- Turns a robot arm's upright spindle, carries the pin that ends the turn, and tells a sensor where the arm is.
- Datum: the spindle's lower end face. Depths are downward.
- Spindle: 18 mm bore, four M3 threads 8 mm deep on a 24 mm circle. The gear also keeps the lower bearing's inner ring, 30 to 33.8 mm across, in place.
- Driving pinion: steel, module 1, 18 teeth, axis 45 mm away, from 1.5 to 8.5 mm deep.
- Free room: 1 to 11.5 mm deep, 38.5 mm radius; above that, 24 mm radius up to the bearing; within 26.5 mm radius it is open below, but for the fixed tongue that the stop pin meets: from 17.1 mm radius outward, 22° to either side of the pinion's direction. The sensor's tip stands 11 mm deep at 31 mm radius, and four screw tips reach 1.25 mm deep at 30 mm radius.
- Stop pin: 4 mm, at 23 mm radius, 15° clockwise from one of the spindle's threads seen from above, tip 14 mm deep.
- Magnet 3 x 2 mm, facing down, at 31 mm radius, 72° anticlockwise from the pin seen from above.
- A wire sleeve of 11.4 mm passes through the middle.
- Peak torque 8 N m; turn ±150°. Greased. 25 a year.

The 45 mm centre distance with 18 pinion teeth leaves 72 teeth for this gear. Its blank is turned and the teeth are hobbed.

At 8 N m the teeth carry 8/0.036 = 222 N. Only 6.5 mm of the 8 mm face meets the pinion, so the root stress is 222/(6.5 x 0.43) = 79 MPa. Aluminium 6061-T6 bears that. Against a steel pinion it can wear, so the teeth are greased and their life has to be tested.

A 33 mm neck on top reaches the spindle's face and holds the bearing's inner ring without touching the outer one. Above it a 17.95 mm spigot, 3 mm high, centres the gear. The bore is 12 mm for the wire sleeve.

The stop pin's hole is reamed 0.03 mm under size, and the pin is pressed through the full 8 mm of the disc. The magnet lies in a pocket 2 mm deep, flush with the lower face.

The part in CadQuery (millimetres):

```python
"""Base gear, the right way up; z is the height above the floor, and the spindle's lower end face lies at z = 188.01."""

import math
import cadquery as cq

A1_SWING = 150
HOME_SHORT = 3                        # each arm axis meets its home sensor this far before one end of its range
DECK_Z = 172
PILLAR_H = 15
MOUNT_T = 4.76
MOUNT_Z = DECK_Z + PILLAR_H
MOUNT_TOP = MOUNT_Z + MOUNT_T
A1_TEETH = 72
A1_MOTOR_ANGLE = 120
A1_GEAR_Z, A1_GEAR_W, A1_GEAR_PCD = 178, 8, 24
A1_PIN_AT = 23
A1_HOME_AT = 31
A1_HOME_ANGLE = 225
HOUSING_FOOT = MOUNT_TOP - 2
F6806_FLANGE = (45, 1.75)
SPINDLE_FOOT = HOUSING_FOOT - F6806_FLANGE[1]
SPINDLE_BORE = 12
CLEAR = {2: 2.4, 2.5: 2.9, 3: 3.4, 4: 4.5, 5: 5.5}
EDGE = 0.4                            # lead-in chamfer
PIN_PRESS = 0.03                      # the hole that holds a dowel pin is reamed this much under


def polar(radius, angle):
    return radius * math.cos(math.radians(angle)), radius * math.sin(math.radians(angle))


def toothed(workplane, module, teeth, backlash):
    """Involute teeth, 20 degrees, one of them on +x."""
    pitch, pressure = module * teeth / 2, math.radians(20)
    base, tip, root = pitch * math.cos(pressure), pitch + module, pitch - 1.25 * module
    thick = module * math.pi / 2 - backlash
    involute = lambda r: math.tan(math.acos(base / r)) - math.acos(base / r)
    half = lambda r: math.degrees(thick / (2 * pitch) + involute(pitch) - involute(r))
    step = 360 / teeth
    outline = workplane.moveTo(*polar(root, -half(root)))
    for k in range(teeth):
        outline = (
            outline
            .threePointArc(polar(pitch, k * step - half(pitch)), polar(tip, k * step - half(tip)))
            .lineTo(*polar(tip, k * step + half(tip)))
            .threePointArc(polar(pitch, k * step + half(pitch)), polar(root, k * step + half(root)))
            .lineTo(*polar(root, (k + 1) * step - half(root)))
        )
    return outline.close()


A1_MAGNET = polar(A1_HOME_AT, A1_HOME_ANGLE + A1_SWING - HOME_SHORT)
BACKLASH = 0.04                       # of each gear
A1_GEAR_TOP = A1_GEAR_Z + A1_GEAR_W
A1_PIN = polar(A1_PIN_AT, A1_MOTOR_ANGLE + 180)

gear = (
    toothed(cq.Workplane("XY", origin=(0, 0, A1_GEAR_Z)), 1, A1_TEETH, BACKLASH)
    .extrude(A1_GEAR_W)
    .faces(">Z").workplane(origin=(0, 0, 0))
    .circle(33 / 2).extrude(SPINDLE_FOOT - A1_GEAR_TOP)
    .faces(">Z").workplane(origin=(0, 0, 0))
    .circle(17.95 / 2).extrude(3)
    .faces(">Z").edges().chamfer(EDGE)
    .faces(">Z").workplane(origin=(0, 0, 0))
    .hole(SPINDLE_BORE)
    .faces("<Z").edges(cq.selectors.RadiusNthSelector(0)).chamfer(1)
)

gear = (
    gear.faces(">Z").workplane(origin=(0, 0, 0))
    .polarArray(A1_GEAR_PCD / 2, 45, 360, 4).hole(CLEAR[3])
    .faces(">Z").workplane(origin=(0, 0, 0))
    .pushPoints([A1_PIN]).hole(4 - PIN_PRESS)
)

magnet_pocket = cq.Workplane("XY", origin=(0, 0, A1_GEAR_Z)).pushPoints([A1_MAGNET]).circle(3.1 / 2).extrude(2)

result = gear.cut(magnet_pocket)
```
